Internal gear of a strain wave drive, turning with the output of a robot joint; 1,500 a year. Heights run forward from the face on the output bearing's inner ring.
- Mates with a flexible gear: 200 teeth, module 0.25, 20°, shift 1.25, tips 51 mm and roots 50 mm when round. Its teeth lie from −1.9 to 5.6 mm; behind 0.1 mm their tips are eased by up to 0.06 mm, and beyond 1.9 mm the teeth sink by up to 0.05 mm, since the cup opens as a cone on the cam. A cam pushes it out by 0.25 mm on two sides. Ratio 202:2; play 0.002 mm, set by finishing the cam's long axis to each measured pair of gears; the teeth must still enter at 182 N m.
- Inner ring: 54 mm pilot bore, M3 threads on 62 mm at 0° and every 90°, and at 11.25° and every 22.5°; four M2.5 on 63 mm from 45°; 2 mm dowel at radius 31 mm, 22.5°.
- Output flange at 7.5 mm: 52 mm spigot 1.4 mm long, the same M3 screws and dowel, and a 54 × 0.8 mm O-ring. No head may stand above this face.
- Outside 70 mm.

The ratio fixes 202 teeth. Each gap is the mating tooth's own shape, moved out by the cam's 0.25 mm and widened by 0.002 mm.

Tips at 50.94 mm give 25.75 − 25.47 = 0.28 mm of engagement on the long axis, and 0.22 mm of clearance on the short one. Roots at 51.6 mm leave 0.05 mm beyond the mating tips. Each flank is eased by 0.04 mm over the last 0.1 mm, so that a tooth displaced by load still finds its gap.

At 182 N m the teeth share 2 × 182 / 0.051 = 7.1 kN, which calls for tempered 42CrMo4. The ring is turned from tube, drilled and broached right through, then its face and pilots are ground.

The teeth run on through the 2.5 mm rear spigot, for 8.5 mm in all. Counterbores 2.8 mm deep sink the M2.5 cap heads, and a 0.6 mm face groove takes the O-ring.

CAD program (CadQuery, mm):

```python
"""Circular spline."""

import math
import cadquery as cq


def polar(r, angle):
    return r * math.cos(math.radians(angle)), r * math.sin(math.radians(angle))


def circle(d, count, first=0):
    """Evenly spaced places on a bolt circle."""
    return [polar(d / 2, first + 360 * k / count) for k in range(count)]


OUTPUT_D = 70
COVER_H = 10.5
HOUSING_H = 42
PLATE_H = 3.5
BRIM_H = 3
RING_H = 17
NECK_H = 1
SPLINE_H = 7.5
HOUSING_Z = COVER_H
PLATE_Z = HOUSING_Z + HOUSING_H
BRIM_Z = PLATE_Z + PLATE_H
RING_Z = BRIM_Z + BRIM_H
FACE_Z = RING_Z + RING_H
SPLINE_Z = FACE_Z + NECK_H
FLANGE_Z = SPLINE_Z + SPLINE_H
EDGE = 0.4
PILOT = 0.01
SPIGOT_H = 1.5
CLEAR = {2.5: 2.9, 3: 3.4}
DOWEL_D = 2
BOLT_HOLE_D = 3.5
OUTPUT_PCD = 62
OUTPUT_HOLES = circle(OUTPUT_PCD, 16, 360 / 32)
FLANGE_SCREWS = circle(OUTPUT_PCD, 4)
SPLINE_SCREWS, CBORE_D, SPLINE_CBORE_H = circle(63, 4, 45), 5, 2.8
OUTPUT_DOWEL = [polar(OUTPUT_PCD / 2, 22.5)]
OUTPUT_PILOT_D = 54
SPLINE_SPIGOT_H = 2.5
FLANGE_PILOT_D = 52
CORD = 0.8
GLAND_H = 0.75
FACE_GROOVE_W = 1.2
FACE_GROOVE_H = CORD * GLAND_H
MODULE, FLEX_TEETH, SPLINE_TEETH, PRESSURE_ANGLE, SHIFT = 0.25, 200, 202, 20, 1.25
WAVE = MODULE  # the cam pushes the flexspline out by this much
SPLINE_TIP_D = 50.94
SPLINE_ROOT_D = 51.6
BACKLASH = 0.002
TIP_RELIEF, TIP_RELIEF_H = 0.04, 0.1  # on each flank of the circular spline, so that the teeth enter under load too
CIRCULAR_SPLINE = [
    (SPLINE_TIP_D, SPLINE_Z - SPLINE_SPIGOT_H), (OUTPUT_PILOT_D - PILOT, SPLINE_Z - SPLINE_SPIGOT_H, 0.2), (OUTPUT_PILOT_D - PILOT, SPLINE_Z), (OUTPUT_D, SPLINE_Z, EDGE),
    (OUTPUT_D, FLANGE_Z, EDGE), (FLANGE_PILOT_D, FLANGE_Z, 0.15), (FLANGE_PILOT_D, FLANGE_Z - SPIGOT_H), (SPLINE_TIP_D, FLANGE_Z - SPIGOT_H)]


def section(outline, zero=0):
    """The half section of a turned piece whose origin lies at the level zero."""
    corners = [(d / 2, z - zero) for d, z, *_ in outline]
    points = []
    for i, (x, y) in enumerate(corners):
        if len(outline[i]) < 3:
            points.append((x, y))
            continue
        # a chamfered corner gives a point on each of its two sides
        size = outline[i][2]
        for end in (corners[i - 1], corners[(i + 1) % len(corners)]):
            t = size / math.dist((x, y), end)
            points.append((x + t * (end[0] - x), y + t * (end[1] - y)))
    return cq.Workplane("XZ").polyline(points).close()


def tooth_width(d):
    """Thickness of a flexspline tooth on the diameter d."""
    involute = lambda a: math.tan(a) - a
    angle = math.radians(PRESSURE_ANGLE)
    there = math.acos(MODULE * FLEX_TEETH * math.cos(angle) / d)
    return d * ((math.pi / 2 + 2 * SHIFT * math.tan(angle)) / FLEX_TEETH + involute(angle) - involute(there))


def toothed(count, inner, outer, width, between=()):
    """The corners of a ring of teeth between two diameters; width gives a tooth's thickness at each, and at any between them."""
    flanks = [(d, side) for side in (-1, 1) for d in [inner, *between, outer][::-side]]
    return [polar(d / 2, 360 * k / count + side * math.degrees(width(d) / d)) for k in range(count) for d, side in flanks]


def spline_bore():
    """Each gap of the circular spline is a flexspline tooth, pushed out by the cam; the tip relief widens its mouth."""
    width = lambda d: tooth_width(d - 2 * WAVE) + BACKLASH + (2 * TIP_RELIEF if d == SPLINE_TIP_D else 0)
    return toothed(SPLINE_TEETH, SPLINE_TIP_D, SPLINE_ROOT_D, width, [SPLINE_TIP_D + 2 * TIP_RELIEF_H])


face_groove = (
    cq.Workplane("XY", origin=(0, 0, SPLINE_H))
    .circle((OUTPUT_PILOT_D + CORD + FACE_GROOVE_W) / 2)
    .circle((OUTPUT_PILOT_D + CORD - FACE_GROOVE_W) / 2)
    .extrude(-FACE_GROOVE_H)
)
teeth = cq.Workplane("XY").polyline(spline_bore()).close().extrude(SPLINE_H, both=True)

spline = (
    section(CIRCULAR_SPLINE, SPLINE_Z)
    .revolve(360, (0, 0, 0), (0, 1, 0))
    .faces(">Z")
    .workplane(origin=(0, 0, SPLINE_H))
    .pushPoints(OUTPUT_HOLES + FLANGE_SCREWS)
    .hole(BOLT_HOLE_D)
    .pushPoints(SPLINE_SCREWS)
    .cboreHole(CLEAR[2.5], CBORE_D, SPLINE_CBORE_H)
    .pushPoints(OUTPUT_DOWEL)
    .hole(DOWEL_D)
    .cut(face_groove)
    .cut(teeth)
)

result = spline
```
